- Frame of a chiller's controller: it joins display, touch keys and knob to the cabinet front.
- Sizes from the control centre, right and up positive, forward from the cabinet's front face.
- Cabinet: sheet 1.21 mm thick, opening 127 × 62 mm. Screws of 2.2 mm come from behind at x ±67.5, y -28 and 8. Its top is at y 37.5; the front edge there should be covered.
- Circuit board: 126 × 60 mm, front face 5 mm behind; 2.9 mm screws at (-57, ±26), (35, 26), (30, -26).
- Display: 60 × 42 mm at (-31, 0), reaching 5 mm forward.
- Touch pads: 9.5 × 10.5 mm at (20.5, 17.5), (49.5, 17.5), (20.5, -12.5).
- Light ring round the knob: 32 mm across at (49.5, -12.5).
- Clear face: 144 × 70 × 1.5 mm on 0.2 mm tape, to lie flush.
- Finger pressure, splashes; must not feed a fire.
- 1,500 a year.

Seat, windows, screw bosses and a hook over the cabinet's edge all belong in one piece, so it is injection moulded. ABS V0 is chosen because electronics sit behind it and it must not feed a fire.

The frame is 147 × 77.5 mm and stands 7 mm forward. Its pocket is 1.5 + 0.2 = 1.7 mm deep, so the clear face lies flush. Behind the pocket a 2 mm web carries the face. It is open for display, pads and ring, and the cores of the screw bosses pass through it.

A lip 3 mm thick at its root reaches 18 mm back over the cabinet's top. It covers the edge and sets the frame's height.

Four bosses end at the cabinet's front face for its screws. Four longer ones pass through the opening and hold the board 5 mm behind. All are cored; the larger have walls of at most 1.9 mm, no thicker than the web, which limits sink marks. Outer walls have 1° of draft.

CAD program (FreeCAD, mm):

```python
"""Bezel."""

import math

import FreeCAD as App
import Part
from FreeCAD import Vector

WIDTH = 215
TOP = 508
MIDDLE = -WIDTH / 2
PANEL = Vector(MIDDLE, 0, 470.5)
BEZEL_W, BEZEL_LOW, BEZEL_HIGH, BEZEL_D, BEZEL_LIP, WALL = 147, -37, 40.5, 7, 18, 2
FACE, FACE_T, TAPE_T = (144, 70), 1.5, 0.2
FACE_SEAT = BEZEL_D - FACE_T - TAPE_T
LCD = (60, 42)
LCD_AT = (-31, 0)
KEY, KEYS = (9.5, 10.5), [(20.5, 17.5), (49.5, 17.5), (20.5, -12.5)]
KNOB_AT = (49.5, -12.5)
RING_D = 32
BOARD_GAP = 5
BEZEL_SCREW, BOARD_SCREW = 2.2, 2.9
BEZEL_SCREWS = [(x, y) for x in (-67.5, 67.5) for y in (-28, 8)]
BOARD_SCREWS = [(-57, -26), (-57, 26), (35, 26), (30, -26)]


def outline(at, width, height, r, z, square_low=False):
    """A rounded rectangle centred on at, its low corners left square on request."""
    corners = []
    for sx, sy, start in ((1, 1, 0), (-1, 1, 90), (-1, -1, 180), (1, -1, 270)):
        if square_low and sy < 0:
            point = Vector(at[0] + sx * width / 2, at[1] + sy * height / 2, z)
            corners.append((point, None, point))
        else:
            centre = Vector(at[0] + sx * (width / 2 - r), at[1] + sy * (height / 2 - r), z)
            arc = Part.makeCircle(r, centre, Vector(0, 0, 1), start, start + 90)
            corners.append((arc.valueAt(arc.FirstParameter), arc, arc.valueAt(arc.LastParameter)))
    edges = []
    for i, (first, arc, last) in enumerate(corners):
        edges.append(Part.makeLine(corners[i - 1][2], first))
        if arc:
            edges.append(arc)
    return Part.Wire(edges)


def block(at, width, height, r, z, depth):
    """A straight rounded block from z, depth along Z."""
    return Part.Face(outline(at, width, height, r, z)).extrude(Vector(0, 0, depth))


def tapered(at, width, height, r, depth, square_low=False):
    """A rounded block from z = 0, drawn in by 1 degree along its depth."""
    inset = abs(depth) * math.tan(math.radians(1))
    base = outline(at, width, height, r, 0, square_low)
    end = outline(at, width - 2 * inset, height - 2 * inset, r - inset, depth, square_low)
    return Part.makeLoft([base, end], True, True)


floor, roof = FACE_SEAT, TOP - PANEL.z
part = tapered((0, (BEZEL_LOW + BEZEL_HIGH) / 2), BEZEL_W, BEZEL_HIGH - BEZEL_LOW, 2, BEZEL_D)

# Lip over the cabinet's top
lip = tapered((0, (roof + BEZEL_HIGH) / 2), BEZEL_W, BEZEL_HIGH - roof, 2, -BEZEL_LIP, square_low=True)
part = part.fuse(lip).removeSplitter()

# Rounded brow
corner = Vector(-BEZEL_W, BEZEL_HIGH - 4.5, BEZEL_D - 4.5)
brow = Part.makeBox(2 * BEZEL_W, 6, 6, corner)
brow = brow.cut(Part.makeCylinder(4.5, 2 * BEZEL_W, corner, Vector(1, 0, 0)))
part = part.cut(brow)

part = part.cut(block((0, 0), FACE[0] + 0.4, FACE[1] + 0.4, 1, floor, BEZEL_D))
part = part.cut(
    tapered(
        (0, (BEZEL_LOW + WALL + roof) / 2),
        BEZEL_W - 2 * WALL,
        roof - BEZEL_LOW - WALL,
        1,
        floor - WALL,
    )
)

# Bosses, and windows for display, keys and ring
for points, end, d in ((BEZEL_SCREWS, 0, BEZEL_SCREW), (BOARD_SCREWS, -BOARD_GAP, BOARD_SCREW)):
    draft = (floor - end) / 50
    bosses = [Part.makeCone(d, d + draft / 2, floor - end, Vector(x, y, end)) for x, y in points]
    pilots = [
        Part.makeCone(0.4 * d, 0.4 * d - draft / 2, floor - end, Vector(x, y, end))
        for x, y in points
    ]
    part = part.multiFuse(bosses).removeSplitter().cut(pilots)

windows = [block(LCD_AT, LCD[0] + 2.4, LCD[1] + 2.4, 0.6, floor, -WALL)]
windows += [block(at, KEY[0] + 0.5, KEY[1] + 0.5, 1.2, floor, -WALL) for at in KEYS]
windows.append(Part.makeCylinder(RING_D / 2 + 0.1, WALL, Vector(*KNOB_AT, floor - WALL)))
part = part.cut(windows)

result = part.removeSplitter()
Part.show(result)
```
